In a desktop gimbal a lithium pouch cell of 23 g stands on edge in a plastic pocket, and this part holds it down and cushions it. The pocket's floor measures 42.6 by 10.8 mm; its walls stand 19 mm high, the front one 27 mm. The cell is 42 long, 10 thick and 30 high; its long lower edges are rounded to 2.5 mm, so the flat strip underneath is 5 mm wide. The cell's underside should stand 1 mm above the floor. A repairer must be able to pull the cell out without bending it. Rooms reach 35 °C and the head runs about 8 K warmer. Make 100,000 a year.

Double-sided foam tape, 1 mm thick, sets the height, sticks to both faces and gives a little under a knock, which a thin film or a drop of glue would not do. It is die-cut from roll.

The piece is 38 by 8 mm. That leaves at least 1.3 mm to the pocket's walls on every side, so it can be laid in without catching on them. The cell's flat strip rests on 38 × 5 = 190 mm²; the foam beyond it only backs the rounded edges. The cell weighs 0.23 N, so the bond is hardly loaded in use. But a bond over the whole strip would miss the repairer's need: between the pocket's walls the cell can't be peeled off, only pulled straight up, and at 0.3 to 0.5 MPa for common foam tape that takes 57 to 95 N on a soft pouch that stands 12 mm out of the pocket, and only 4 mm in front. So a ribbon of polyester film, 30 mm wide, 100 mm long and 0.05 mm thick, lies across the tape's middle under the cell, its siliconised side down; it is led up both broad sides and folded over the top. The cell is let down into the pocket in this sling, which takes 0.1 mm of the 0.8 mm play there. Only 2 × 4 × 5 = 40 mm² bonds to the cell, which comes up with 12 to 20 N on the ribbon's two ends together and is yet held with 50 times its weight. Unfolded, the ends stand some 15 mm above the cell to pull by. Corners of 1 mm radius keep the tape from lifting there.

CAD program (CadQuery, mm):

```python
"""Cell tape."""

import cadquery as cq

CELL_L = 42
CELL_T = 10
TAPE_T = 1

# A loose ribbon of siliconised film, 30 wide, crosses the tape's middle under the cell and lifts it out; it is not drawn
result = (
    cq.Workplane("XY")
    .rect(CELL_L - 4, CELL_T - 2)
    .extrude(TAPE_T)
    .edges("|Z")
    .fillet(1)
)
```
